Collects the negative output of three rectifiers, 28 A each, and takes it to one cable terminal at 57 V DC. Positions are in mm from the middle of the shelf's front edge at its underside: x right, y back, z up.

- Connector contacts: flat bosses 9 across, facing rearward at y 205.5, z 15.6, x −130.3, −4.6 and 121.1; M4 screws.
- Terminal: an M5 stud at x −191.9, z 17, the lug seated at y 244.4. A plastic pocket 16.4 wide holds the conductor there, with an M3 countersunk screw at z 28.
- Below lies an insulated floor, its film's top at z 1.71. Above, another conductor starts at z 4.8, with a 0.5 film between.
- Standoffs limit the depth to y 224 from x −75 rightward.
- The shop's limit is 3.5 A/mm².
- 3,000 a year, with no soldered joint in the load path.

With 84 A at 3.5 A/mm² the terminal end needs 24 mm². Copper 1.52 mm thick and 16 mm wide gives 24.3 mm², fits the pocket with 0.2 mm a side and lies within the height between the two films.

Current falls by 28 A at each connector, so the strip steps down to 11 and then 6 mm: 3.35 and 3.07 A/mm². The 11 mm length ends at y 221.1, clear of the standoffs.

A finger 9 mm wide, as wide as the boss, rises to each contact and is screwed to it. At the other end a 16 mm upright stands to z 34 for the stud and the locking screw. Beside the stud hole 11 mm of width remains, beside each finger's hole 4.5 mm: over 3.5 A/mm² if all the current crossed there. The seats take part of it earlier, but both spots need a heat check.

The bar is punched flat, bent with an inside radius of one thickness and tinned. The stud is pressed in afterwards.

The model, in CadQuery:

```python
"""Minus busbar."""

import math

import cadquery as cq

BAY_PITCH, FIRST_WEB = 125.7, -158.4
DIVIDER_W = 9.5
WEB_X = [FIRST_WEB + i * BAY_PITCH for i in range(3)]
BAY_W = BAY_PITCH - DIVIDER_W
BAY_X = [x + BAY_W / 2 for x in WEB_X]
STOP_Y = 184
M4_CLEAR = 4.5
STUD_D = 5
SINK_D = 5.5
SINK_HOLE = 3.9
SOCKET_D = 19
SOCKET_H = 12
SOCKET_Y = STOP_Y + 2
DC_X = (-30, -18)
DC_BOSS = 0.5
BOARD_T = 1.6
STANDOFF_H = 8
BOARD_TOP = STANDOFF_H + BOARD_T
BLADE_Z = BOARD_TOP + SOCKET_H / 2
BAR_T, BAR_WIDTHS, BAR_Z, FINGER_W = 1.52, (16, 11, 6), (2, 4.8), 9
BAR_W = BAR_WIDTHS[0]
FINGER_X = [[x + off for x in BAY_X] for off in DC_X]
FINGER_Y, FINGER_TOP = SOCKET_Y + SOCKET_D + DC_BOSS, BLADE_Z + 5
STRIP_Y = FINGER_Y + 4.6
BAR_Y, BAR_TOP, STUD_Z, BAR_SCREW_Z = 244.4, 34, 17, 28  # the upright that takes the lug
TERMINAL_X = -182.5
BARRIER = 2.4
POCKET_W = BAR_W + 0.4
POLE_PITCH = POCKET_W + BARRIER
POLE_X = [TERMINAL_X + side * POLE_PITCH / 2 for side in (-1, 1)]


def angle(workplane, along_x, along_y, t):
    """L section by its outside sizes, its heel at the origin."""
    inner = 2 * t - t * math.sqrt(0.5)
    outer = 2 * t - 2 * t * math.sqrt(0.5)
    return (
        workplane.moveTo(2 * t, 0)
        .lineTo(along_x, 0)
        .lineTo(along_x, t)
        .lineTo(2 * t, t)
        .threePointArc((inner, inner), (t, 2 * t))
        .lineTo(t, along_y)
        .lineTo(0, along_y)
        .lineTo(0, 2 * t)
        .threePointArc((outer, outer), (2 * t, 0))
        .close()
    )


pole = 0

x, z = POLE_X[pole], BAR_Z[pole]

upright = cq.Workplane(cq.Plane(origin=(x, BAR_Y, z), xDir=(0, -1, 0), normal=(-1, 0, 0)))
body = angle(upright, BAR_Y - STRIP_Y, BAR_TOP - z, BAR_T).extrude(BAR_W / 2, both=True)

for finger, width in zip(FINGER_X[pole], BAR_WIDTHS):
    left, right = x - BAR_W / 2, finger + FINGER_W / 2
    strip = cq.Workplane("XY", origin=(left, STRIP_Y, z)).box(right - left, width, BAR_T, centered=False)
    blade = angle(
        cq.Workplane("YZ", origin=(finger, FINGER_Y, z)), STRIP_Y - FINGER_Y, FINGER_TOP - z, BAR_T
    ).extrude(FINGER_W / 2, both=True)
    body = body.union(strip).union(blade)

finger_holes = (
    cq.Workplane("XZ", origin=(0, FINGER_Y, 0))
    .pushPoints([(finger, BLADE_Z) for finger in FINGER_X[pole]])
    .circle(M4_CLEAR / 2)
    .extrude(-BAR_T)
)
stud_hole = cq.Workplane("XZ", origin=(x, BAR_Y, STUD_Z)).circle(STUD_D / 2).extrude(BAR_T)

result = (
    body.cut(finger_holes)
    .cut(stud_hole)
    .copyWorkplane(cq.Workplane("ZX", origin=(x, BAR_Y, BAR_SCREW_Z)))
    .pushPoints([(0, 0)])
    .cskHole(SINK_HOLE, SINK_D, 90, depth=BAR_T)
)
```
